Seven disks of a hard drive turn on this part at 7200 rpm. Datum: spindle axis, with z = 0 on the face that carries the lowest disk; sizes in mm.

- Disks: aluminium, bore 25. With their spacers (outside diameter 30) they stack to z 16.4.
- Bearing sleeve: 10.006 across, pressed in from above; its lower end stands at z 5.7 and its upper end at z 16.9.
- Fixed shaft collar: 8 across, up to z 4.9.
- Motor: a ring magnet, 22.36 outside and 20 inside, is glued in at z −0.8 to 4.2 and needs a magnetic path behind it. The stator inside it reaches z 4.3.
- A spring clamp needs a seat 0.1 above the stack and six M2 screws on a 15 circle.
- The pack is balanced by 2 mm plugs, reached from above.
- The drive's floor is at z −1.8.
- 5 to 60 °C; 200,000 a year.

One piece can carry the disks and close the magnet's flux if it is magnetic, so the hub is stainless steel 430. An aluminium hub would need a separate steel ring behind the magnet.

It is turned from both ends and drilled. The bore, disk seat, outside and top are then ground in one holding, so the disks run true to the bearing. A grinding wheel would leave a radius in the corner between the seat and the outside, on which the lowest disk could ride. So an undercut is turned into both faces before grinding. It starts 0.3 mm from the corner on each face, which clears a wheel radius of up to 0.3 mm, and slopes to a point 0.2 mm inside the outside and 0.1 mm below the seat, where a pointed tool can reach. That still leaves 1.09 mm of steel round the magnet's pocket there, and a seat 2.2 mm wide.

The outside is 24.98 mm, which leaves the disks 0.02 mm. Cooling from 20 to 5 °C closes that by only about 0.005 mm. A flange 30 mm across matches the spacers and carries the stack.

The bore is 10 mm and ends on a ledge at z 5.7, which sets the sleeve's height. Below it an 8.6 mm neck clears the shaft. The magnet's pocket is 22.4 mm across, with 1.29 mm of steel round it above the undercut.

Six blind M2 holes alternate with six balance holes, 2 mm across and 3 mm deep.

The part in CadQuery (millimetres):

```python
"""Hub. The disk seat, z = 0 in the brief, lies at z = 6.3 here."""

from math import cos, radians, sin, tan
import cadquery as cq

M2 = dict(d=2, pitch=0.4, drill=1.6, thread=4.1, depth=4.8)
DISKS = 7
DISK_BORE = 25
DISK_T = 0.8
SPACER_T = 1.8
STACK_Z = 6.3
PITCH = DISK_T + SPACER_T
DISK_MID = [STACK_Z + DISK_T / 2 + i * PITCH for i in range(DISKS)]
STACK_TOP = DISK_MID[-1] + DISK_T / 2
CLOSE = 0.02
RING_OD = 22.4
ROTOR_Z = 5
ROTOR_TOP = 11.4
FLANGE_D, HUB_TOP, HUB_BREAK = 30, STACK_TOP + 0.1, 0.2
UNDERCUT_W, UNDERCUT_IN, UNDERCUT_DOWN = 0.3, 0.2, 0.1  # between seat and outside, so that no grinding radius lifts the lowest disk
SLEEVE_D = 10
SLEEVE_Z = 12
HUB_NECK_D = 8.6
CLAMP_PCD = 15
CLAMP_SCREWS = 6
BALANCE_D, BALANCE_DEPTH = 2, 3  # holes between the clamp screws take the plugs that balance each pack


def polar(r, angle, centre=(0, 0)):
    return centre[0] + r * cos(radians(angle)), centre[1] + r * sin(radians(angle))


def turned(profile):
    """A round piece from its half section (radius, z)."""
    return cq.Workplane("XZ").polyline(profile).close().revolve(360, (0, 0, 0), (0, 1, 0))


def tapped(size):
    """A blind tapped hole, from z = 0 downward."""
    r, core = size["d"] / 2, size["drill"] / 2
    return turned([(0, 0), (0, -size["depth"] - core * tan(radians(20))), (core, -size["depth"]), (core, -size["thread"]), (r, -size["thread"]), (r, 0)])


HUB_R = (DISK_BORE - CLOSE) / 2
CLAMP_HOLES, BALANCE_HOLES = ([polar(CLAMP_PCD / 2, 360 / CLAMP_SCREWS * (i + half)) for i in range(CLAMP_SCREWS)] for half in (0, 0.5))
HUB_OUTSIDE = [(HUB_R - HUB_BREAK, HUB_TOP), (HUB_R, HUB_TOP - HUB_BREAK),
               (HUB_R, STACK_Z + UNDERCUT_W), (HUB_R - UNDERCUT_IN, STACK_Z - UNDERCUT_DOWN), (HUB_R + UNDERCUT_W, STACK_Z),
               (FLANGE_D / 2, STACK_Z), (FLANGE_D / 2, ROTOR_Z)]
HUB_BORE = [(SLEEVE_D / 2 + HUB_BREAK, HUB_TOP), (SLEEVE_D / 2, HUB_TOP - HUB_BREAK), (SLEEVE_D / 2, SLEEVE_Z), (HUB_NECK_D / 2, SLEEVE_Z)]
HUB_LOWER = [(RING_OD / 2 + 0.3, ROTOR_Z), (RING_OD / 2, ROTOR_Z + 0.3), (RING_OD / 2, ROTOR_TOP), (HUB_NECK_D / 2, ROTOR_TOP)]

clamp_hole = tapped(M2).val()

result = (
    turned(HUB_OUTSIDE + HUB_LOWER + HUB_BORE[::-1])
    .faces(">Z").workplane(origin=(0, 0, HUB_TOP))
    .pushPoints(CLAMP_HOLES)
    .eachpoint(lambda loc: clamp_hole.moved(loc), True, "cut")
    .faces(">Z").workplane(origin=(0, 0, HUB_TOP))
    .pushPoints(BALANCE_HOLES)
    .hole(BALANCE_D, BALANCE_DEPTH)
)
```
